In a turret gearbox the motor's hardened pinion (18 teeth) is too far from the drum's wheel (72 teeth) to reach it. Both are spur gears of module 3, 20 degrees, 28 mm wide. A gear is needed between them, 243 mm from the wheel's axis and 162 mm from the pinion's, all three in line.

It turns on a bearing of 62 mm outside diameter and 24 mm width. Taking the bearing's lid-side face as zero, the mating teeth run from 1 mm before it to 27 mm behind it. The housing's wall stands at 30 mm behind, the lid's boss 8 mm before, and the side walls 142 mm from the axis. Tooth force peaks at 2.65 kN, in both directions, at up to 72 rpm in an oil bath. The bearing must be replaceable. 120 a year.

The centre distances fix the teeth: 2 x 243 / 3 − 72 = 90, and 162 mm to the pinion agrees. The tip diameter is 276 mm, 4 mm clear of the side walls.

Each tooth is pushed on one flank by the pinion and on the other by the wheel, so bending reverses every turn. At 2.65 kN over 28 mm it is about 70 MPa, which is mild, but the flanks meet a small hard pinion. I choose 16MnCr5, hobbed, case-hardened and ground, with the teeth thinned for 0.1 mm of backlash in a pair.

The bearing goes in from the lid's side against a 3 mm shoulder with a 54 mm bore, and a circlip in a 65 mm groove holds it. The groove needs metal toward the lid, so the 84 mm hub stands 4 mm out of the gear on that side, still 3 mm from the lid's boss. Six 50 mm holes on a 160 mm circle take out weight that the motor would have to start and stop. They leave 26 mm of rim under the teeth.

The model, in build123d:

```python
"""Idler. The bearing's lid-side face, the brief's zero, lies at z = -84; the lid is toward -z, and "behind" is toward +z."""

import math
from build123d import *

MODULE = 3
IDLER_TEETH = 90
GEAR_Z = (-85, -57)
BACKLASH = 0.1
IDLER_BEARING_Z, IDLER_BEARING = -84, (30, 62, 24)  # 3206
UP = (0, 0, 1)
CUT = Mode.SUBTRACT
LOW = (Align.CENTER, Align.CENTER, Align.MIN)


def rods(points, direction, d, length, mode=Mode.ADD):
    with Locations(*[Plane(p, z_dir=direction).location for p in points]):
        Cylinder(d / 2, length, align=LOW, mode=mode)


def disc(d, z, mode=Mode.ADD, at=(0, 0)):
    rods([(*at, min(z))], UP, d, abs(z[1] - z[0]), mode)


def circle(d, angles, z):
    return [(d / 2 * math.cos(math.radians(a)), d / 2 * math.sin(math.radians(a)), z) for a in angles]


IDLER_CLIP = (IDLER_BEARING[1], 65, 2)  # bore, groove, thickness


def clip_groove(clip, z):
    """On the lid's side of a bearing whose face is at z."""
    disc(clip[1], (z - clip[2] - 0.15, z), CUT)


def gear(teeth, z, phase=0):
    """Involute spur teeth of 20 degrees, the first on +x or turned on from there by phase, in pitches; 0.5 puts a gap on +x."""
    pitch, pressure = MODULE * teeth / 2, math.radians(20)
    base, root, tip = pitch * math.cos(pressure), pitch - 1.25 * MODULE, pitch + MODULE

    def flank(r, k, hand):
        roll = math.acos(min(base / r, 1))
        half = (math.pi * MODULE - BACKLASH) / 4 / pitch + math.tan(pressure) - pressure - math.tan(roll) + roll
        angle = 2 * math.pi * (k + phase) / teeth + hand * half
        return Vector(r * math.cos(angle), r * math.sin(angle))

    edges = []
    for k in range(teeth):
        for hand in (-1, 1):
            edges.append(Edge.make_three_point_arc(*[flank(r, k, hand) for r in (max(base, root), pitch, tip)]))
            if base > root:
                edges.append(Edge.make_line(flank(root, k, hand), flank(base, k, hand)))
        edges += [Edge.make_line(flank(tip, k, -1), flank(tip, k, 1)), Edge.make_line(flank(root, k, 1), flank(root, k + 1, -1))]
    extrude(Plane.XY.offset(z[0]) * Face(Wire(edges)), z[1] - z[0], dir=UP)


IDLER_HUB_Z = (IDLER_BEARING_Z - 5, GEAR_Z[1])
IDLER_HOLES = circle(160, range(0, 360, 60), GEAR_Z[0])

with BuildPart() as idler:
    gear(IDLER_TEETH, GEAR_Z, 0.5)
    disc(84, IDLER_HUB_Z)
    disc(IDLER_BEARING[1], (IDLER_HUB_Z[0], IDLER_BEARING_Z + IDLER_BEARING[2]), CUT)
    disc(54, GEAR_Z, CUT)
    clip_groove(IDLER_CLIP, IDLER_BEARING_Z)
    rods(IDLER_HOLES, UP, 50, 30, CUT)

result = idler.part
```
